Design the cloth piece that bridges the index knuckle on an air-driven glove.

Datum: the rear face of the first air connector, on the finger's centreline; x to the fingertip, y to the thumb. Two plastic seats are sewn on top, centred at x = 8 and x = 38, each 16.8 mm long and 15.5 mm wide, with four stitch holes at 8 × 7 mm. The glove body lies under the rear part. The next finger panel starts at x = 25 and lies underneath; its colour is to show from x = 28.5, except under the second seat.

Beyond y = 7.6 the hand's side falls away by 70° round a 4 mm radius, and must be covered down to about y = 22 on the flat near the panel. The bellows above puts up to 15 N of tension between the seats while the knuckle bends 60°. Next to skin, washed. 20,000 a year.

This piece is the tension side of a hinge: it must bend easily yet hold the two seats together. Knit-faced neoprene, 2 mm thick, does both, and a steel-rule die cuts the whole outline in one stroke.

From x = 28.5 a tongue 14 mm wide runs on to x = 45, under the second seat. It is narrower than the 15.5 mm seat, so it hardly shows, yet it takes in all four stitch holes. It is also the narrowest section: 15 N over 14 × 2 mm is 0.5 N/mm².

The main part ends at x = 28.5, where the next panel's colour begins. On the thumb's side it widens to y = 22 and rolls down the hand by 70°. The rear edge of this wing slants, from x = 10 at the chain to x = 16 at its outer edge. The heel ends 1.5 mm behind the datum and has 2 mm corners.

The part in CadQuery (millimetres):

```python
"""Index tab."""

import math
import cadquery as cq

LINK_L = 16
FOLD_PITCH = 1.7
BELLOWS = 8
END_GAP = 0.2  # between the last fold and its connector
CLOTH_T = 2
SEAM = -1.5  # where black meets blue, from the second connector
HEEL = -1.5
LAP = 15
INDEX_SIDE = (7.6, 70, 4)  # the index tab rolls down the hand's side: from y, angle, radius

seat = LINK_L + BELLOWS * FOLD_PITCH + 2 * END_GAP  # x of the second connector
seam, lap = seat + SEAM, seat + LAP
side, angle, radius = INDEX_SIDE
outer = radius + CLOTH_T


def bend_width(angle, radius, thick=CLOTH_T):
    return math.radians(abs(angle)) * (radius + thick / 2)


def slant(y):
    """The x of the flat pattern's slanted edge at that y."""
    return 10 + (16 - 10) * (y - 7.5) / (22 - 7.5)


def rolled(x, turn, r):
    """A point of the bend, at that turn and distance from its axis."""
    a = math.radians(turn)
    return cq.Vector(x, side + r * math.sin(a), r * math.cos(a) - outer)


width = bend_width(angle, radius)

# the flat cloth, with the tongue under the second seat
flat = (
    cq.Workplane("XY")
    .polyline([
        (HEEL, -8.5), (seam, -13.5),
        (seam, -7), (lap, -7), (lap, 7), (seam, 7),
        (seam, side), (slant(side), side), (10, 7.5), (HEEL, 7.5),
    ])
    .close()
    .extrude(-CLOTH_T)
    .edges("|Z and <X")
    .fillet(2)
)

# the bend down the hand's side
steps, slices = 3 + round(angle / 5), []
for k in range(steps + 1):
    share = k / steps
    turn, edge = angle * share, slant(side + width * share)
    slices.append(cq.Wire.makePolygon(
        [
            rolled(seam, turn, outer),
            rolled(edge, turn, outer),
            rolled(edge, turn, radius),
            rolled(seam, turn, radius),
        ],
        close=True,
    ))
bend = cq.Workplane(obj=cq.Solid.makeLoft(slices))

# the flat end beyond the bend
end = 22 - side - width
flap = (
    cq.Workplane("XY")
    .polyline([(slant(side + width), 0), (seam, 0), (seam, end), (16, end)])
    .close()
    .extrude(-CLOTH_T)
    .edges("|Z and >X and >Y")
    .fillet(3)
    .rotate((0, 0, 0), (1, 0, 0), -angle)
    .translate(rolled(0, angle, outer))
)

result = flat.union(bend).union(flap)
```
